- Closes most of the ring gap between a float and the flange it slides through, so that a pump draws water over the float and not past it. Some leakage is allowed.
- Float: 320 mm across nominally, but girth and roundness vary from moulding to moulding. It slides 215 mm up and down and may lean.
- It sinks by its own weight, only 33 N, so drag must stay well below that.
- Flange bore: 328 mm.
- A flat steel ring, 3 mm thick, clamps this part onto the flange: 338 mm bore, 346 mm outside, with six 15 mm lobes on a 354 mm circle, the first at 40°.
- At each lobe a rivet nut's head, 9 mm across and 0.8 mm high, stands up from the flange.
- Sea water, sun, and an oil film that swells many rubbers.
- 400 a year, plus spares.

Drag decides this part. A lip tight enough to seal would hold up a float that has only 33 N to sink with, so I let it clear the float and accept a leak.

Nitrile stands the oil and the sea water, but a plain grade cracks in sun and ozone, soonest where it is bent. So the sheet must be a black grade with antiozonant, and a wiper that shows cracks is changed for a spare cut to the girth of the same float. I take 1 mm sheet, which folds before it brakes. The bore is 320.6 mm for a nominal float, 0.3 mm clear all round. As floats differ, each wiper is cut to the measured girth of its own. A laser does that from a changed number, where a steel die would fix one size.

Thirty-six slits, 1 mm wide, run about 8 mm outward from the bore and stop just short of the clamping ring. They part the lip into fingers some 27 mm wide, which give way singly to an oval or leaning float.

The outline follows the ring and its lobes. Holes of 9.5 mm clear the rivet heads, so the ring lands on those 0.8 mm heads and the rubber at the lobes is squeezed by 20 %, however hard the screws are driven. Between the lobes it is hardly squeezed: the ring there is only 4 mm wide and 3 mm thick, and over the 165 mm span it would bow by some 3 mm before it pressed the rubber that hard. It still keeps the rubber down, and the six heads keep it in place, which does for a lip that may leak.

The model, in FreeCAD:

```python
"""Wiper."""

import FreeCAD as App
import Part
from FreeCAD import Vector

RING_NUT_HEAD_D = 9
WIPER_T, WIPER_ID, RING_ID, RING_OD = 1, 320.6, 338, 346  # each wiper's bore is cut 0.6 over the diameter of its float, which is the measured girth / pi, from sheet thin enough to fold before it brakes the float
SLITS, SLIT_W = 36, 1  # they part its lip into fingers, which give way to an oval or leaning float, and stay open up to 3.5% of swell
RING_SCREWS, RING_SCREW_R, RING_START, LOBE_D = 6, 177, 40, 15

O, Z = Vector(0, 0, 0), Vector(0, 0, 1)


def polar(shape, count, start):
    return [shape.rotated(O, Z, start + i * 360 / count) for i in range(count)]


def lobed_ring(bore, hole, thickness):
    # the seams of the round faces lie where the lobes and slits remove them
    disc = Part.makeCylinder(RING_OD / 2, thickness).rotated(O, Z, RING_START)
    centre = Vector(-RING_SCREW_R, 0, 0)
    lobe = Part.makeCylinder(LOBE_D / 2, thickness, centre)
    screw_hole = Part.makeCylinder(hole / 2, thickness, centre)
    ring = disc.multiFuse(polar(lobe, RING_SCREWS, RING_START)).removeSplitter()
    ring = ring.cut(polar(screw_hole, RING_SCREWS, RING_START))
    return ring.cut(Part.makeCylinder(bore / 2, thickness).rotated(O, Z, 180 / SLITS))


def slot(length, width, x):
    r = width / 2
    x0, x1 = x - length / 2 + r, x + length / 2 - r
    a, b = Vector(x0, -r, 0), Vector(x1, -r, 0)
    c, d = Vector(x1, r, 0), Vector(x0, r, 0)
    return Part.Face(Part.Wire([
        Part.LineSegment(a, b).toShape(),
        Part.Arc(b, Vector(x1 + r, 0, 0), c).toShape(),
        Part.LineSegment(c, d).toShape(),
        Part.Arc(d, Vector(x0 - r, 0, 0), a).toShape(),
    ]))


wiper = lobed_ring(WIPER_ID, RING_NUT_HEAD_D + 0.5, WIPER_T)
slit = slot(RING_ID - WIPER_ID - 1, SLIT_W, WIPER_ID / 2).extrude(Vector(0, 0, WIPER_T))
wiper = wiper.cut(polar(slit, SLITS, 180 / SLITS))

result = wiper
Part.show(result)
```
